Fifty of these are needed a year to join silicone hoses, 8 mm bore and 12 mm outside, to welded stainless water tanks. One end is welded into a 9.1 mm hole in sheet 0.8 or 1.5 mm thick, or butted to a 9 mm tube; the other takes the hose and a spring clip 6 mm wide, centred 8 mm from the end. On one tank it must first pass 8 mm of foam and a 3 mm shelf, and two of them face the end of another pipe, 43 mm from their own tank's inner face, which they must not touch. The water is at up to 85 °C and only a few hundredths of a bar.

With pressure this low, the hose needs a smooth bead and a place for its clip, not a sharp barb. I saw the piece from 9 x 1.5 mm stainless tube, which fits the tank's hole as it comes and welds to the same steel, and turn only the taper and the neck at the hose's end.

The end tapers from 8.2 to 9 mm, so the 8 mm hose must stretch by 0.2 mm to start, which soft silicone does by hand, and then by 1 mm over the bead. Behind the bead the tube is necked to 8.2 mm for 8 mm of length. The 6 mm clip sits in that neck and can't walk off over the bead.

A length of 30 mm leaves 18 mm for the hose after sheet, foam and shelf. The facing pipe is still 13 mm away, and one short hose bridges the gap. The 6 mm bore runs straight through.

The model, in CadQuery:

```python
"""Spigot. The hose goes on at z = 0."""

import cadquery as cq

PIPE_D = 9
PIPE_T = 1.5
SPIGOT = 30
HOSE_SEAT, CLAMP_AT = 8.2, 8  # a neck behind each pipe's bead, where the clip sits


def turned(profile):
    """A turned piece, from the corners of its half section as (diameter, z)."""
    return (
        cq.Workplane("XZ")
        .polyline([(d / 2, z) for d, z in profile])
        .close()
        .revolve(360, (0, 0), (0, 1))
    )


PIPE_END = [(HOSE_SEAT, 0), (PIPE_D, 1.5), (PIPE_D, 3), (HOSE_SEAT, CLAMP_AT - 4), (HOSE_SEAT, CLAMP_AT + 4), (PIPE_D, CLAMP_AT + 5)]
length = SPIGOT

bore = PIPE_D - 2 * PIPE_T
result = turned([(bore, 0), *PIPE_END, (PIPE_D, length), (bore, length)])
```
